Design the wheel through which a toothed belt turns a robot's tool shaft. It is fixed to the end of a rotary nut. Datum: shaft axis, nut's end face at z = 0.

- Belt: 3 mm pitch with round teeth (3GT), 20 mm wide, its middle at z 10.5 mm. The wheel needs 64 teeth. The small pulley at the other end has flanges and guides the belt.
- Nut: centring recess Ø24 x 2 mm, four M4 threads on Ø30 mm at 45°.
- Shaft: Ø20 mm, sliding through.
- A second nut, Ø39.5 mm, hangs down from above to z 6 mm and turns independently.
- A fixed part lies above z 22 mm; the well round the wheel is Ø70 mm.
- Peak torque: 10 N m, reversing, with a belt pull of about 330 N.
- Runs dry, indoors. 800 a year.

The second nut reaches down into the space that the belt needs, so the wheel becomes a cup around it: Ø50 mm inside, with a 5 mm floor. That leaves 1 mm under the nut, too little for screw heads. I sink low button heads 2.4 mm into the floor, which puts them just below its surface.

The cup is 21 mm high, a little more than the belt, and stays 1 mm under the fixed part. Below the tooth grooves its wall is still 4 mm. It has no flanges, because the other pulley guides the belt, so it can be sawn from ready-toothed 6061-T6 bar. Turning then makes the cup, the 20.6 mm hole for the shaft and the Ø24 mm pilot in line, and the screw holes are drilled.

The four M4 screws share 10 / 0.015 / 4 = 167 N each, which their clamping carries by friction.

The part in CadQuery (millimetres):

```python
"""Spline nut pulley."""

import math
import cadquery as cq


def pitch_radius(teeth):
    return teeth * BELT_PITCH / (2 * math.pi)


CLEAR = {3: 3.4, 4: 4.5, 5: 5.5, 6: 6.6, 8: 9}
FIT = 0.03  # play of a pilot, taken off the spigot
LEAD_IN = 0.5
BELT_PITCH = 3
BELT_LAND = 0.38
TOOTH_H, TOOTH_R, TOOTH_FLANK = 1.14, 0.85, 20  # the round tooth, and the groove of every pulley
SPLINE_BELT = (150, 20, 64, 20)  # 330 N at the peak
SPLINE_PULLEY_CIRCLE = 30
PULLEY_WEB, PULLEY_BORE, PULLEY_PILOT, PULLEY_PILOT_H, PULLEY_SINK = 5, 20.6, 24, 1.8, 2.4
SPLINE_PULLEY_H = 21
SPLINE_PULLEY_CUP = 50


def lean(height, angle):
    return height * math.tan(math.radians(angle))


def belt_tooth(height):
    """The round tooth: x = 0 is the belt's land, and the tooth points to -x."""
    flank, root = math.radians(TOOTH_FLANK), 0.3
    x, y = TOOTH_R - TOOTH_H - TOOTH_R * math.sin(flank), TOOTH_R * math.cos(flank)
    half = y + lean(root - x, TOOTH_FLANK)
    return (
        cq.Workplane("XY")
        .moveTo(x, -y)
        .lineTo(root, -half)
        .lineTo(root, half)
        .lineTo(x, y)
        .threePointArc((-TOOTH_H, 0), (x, -y))
        .close()
        .extrude(height)
    )


teeth = SPLINE_BELT[2]
height = SPLINE_PULLEY_H
cup = SPLINE_PULLEY_CUP
circle = SPLINE_PULLEY_CIRCLE

r = pitch_radius(teeth) - BELT_LAND
groove = belt_tooth(height).val()
grooves = (
    cq.Workplane("XY")
    .polarArray(r, 180 + 180 / teeth, 360, teeth)
    .eachpoint(lambda place: groove.moved(place))
)

pilot = (PULLEY_PILOT - FIT) / 2
spigot = cq.Workplane("XY").circle(pilot).extrude(-PULLEY_PILOT_H).faces("<Z").edges().chamfer(0.3)

pulley = (
    cq.Workplane("XY")
    .circle(r)
    .extrude(height)
    # the cup, with a chamfered mouth
    .faces(">Z")
    .workplane()
    .hole(cup, height - PULLEY_WEB)
    .faces(">Z")
    .edges(cq.selectors.RadiusNthSelector(0))
    .chamfer(LEAD_IN)
    .cut(grooves)
    .union(spigot)
)

# bore and sunk screw holes, from the floor of the cup
pulley = (
    pulley.copyWorkplane(cq.Workplane("XY", origin=(0, 0, PULLEY_WEB)))
    .pushPoints([(0, 0)])
    .hole(PULLEY_BORE)
    .polarArray(circle / 2, 45, 360, 4)
    .cboreHole(CLEAR[4], 8, PULLEY_SINK)
)

result = pulley
```
